In a hydraulic hand tool the pump draws its oil from a rubber bladder, through a pick-up that also holds a strainer in place. Design the pick-up. Depths are from the floor of the round recess that the bladder closes.

- The recess is Ø31 and 13 mm deep, in a steel body. As the bladder empties it may be drawn flat across the mouth.
- A Ø5 hole, 12 mm off the recess's axis, goes 6.5 mm into the floor. A Ø3 passage to the inlet valve continues from it.
- A gauze disc Ø4.8 x 0.5, with a solid rim, lies at the bottom of the Ø5 hole and must stay there.
- With the tool upright, any air left after filling collects against the recess's floor. It should not be drawn in.
- Each suction stroke takes 0.33 ml in about 0.5 s.
- Mineral oil, -10 to +50 °C.
- 5,000 pieces a year.

Air gathers at the recess's floor, so the oil has to be taken from lower down. A plain tube 17 mm long does this. Its first 6 mm sit in the hole and clamp the gauze, and the other 11 mm reach down into the oil. The open end stops 2 mm inside the recess's mouth, clear of a bladder lying flat across it.

The bore is Ø3, the same as the passage behind the gauze. The flow is 0.33 ml in 0.5 s through 7.1 mm², or about 0.09 m/s, so a larger bore would gain little. It also leaves a ring 0.75 mm wide to press on the gauze's rim.

The tube is turned from C360 brass, which cuts freely and gives way before the steel hole does. Its press seat is knurled to Ø5.06, 0.06 mm over the hole, so no thread or glue is needed. The end that goes in first tapers to Ø4.5 over 0.5 mm to start it straight.

The part in OpenSCAD (millimetres):

```openscad
// Suction tube. z = 0 is the end that presses on the gauze, 6 mm into the recess's floor;
// z runs out of the hole, towards the bladder. The press seat's knurl is drawn plain.

$fn = 96;

LEAD = 0.5;
SUCTION_D = 5;
SUCTION_L = 17;
SUCTION_BORE = 3;
SUCTION_TIGHT = 0.06;
SUCTION_OUTSIDE = [
    [SUCTION_D - LEAD, 0],
    [SUCTION_D + SUCTION_TIGHT, LEAD],
    [SUCTION_D + SUCTION_TIGHT, SUCTION_L]
];
outline = [[SUCTION_BORE, 0], each SUCTION_OUTSIDE, [SUCTION_BORE, SUCTION_L]];

// outline holds [diameter, z] pairs
rotate_extrude()
    polygon([for (p = outline) [p[0] / 2, p[1]]]);
```
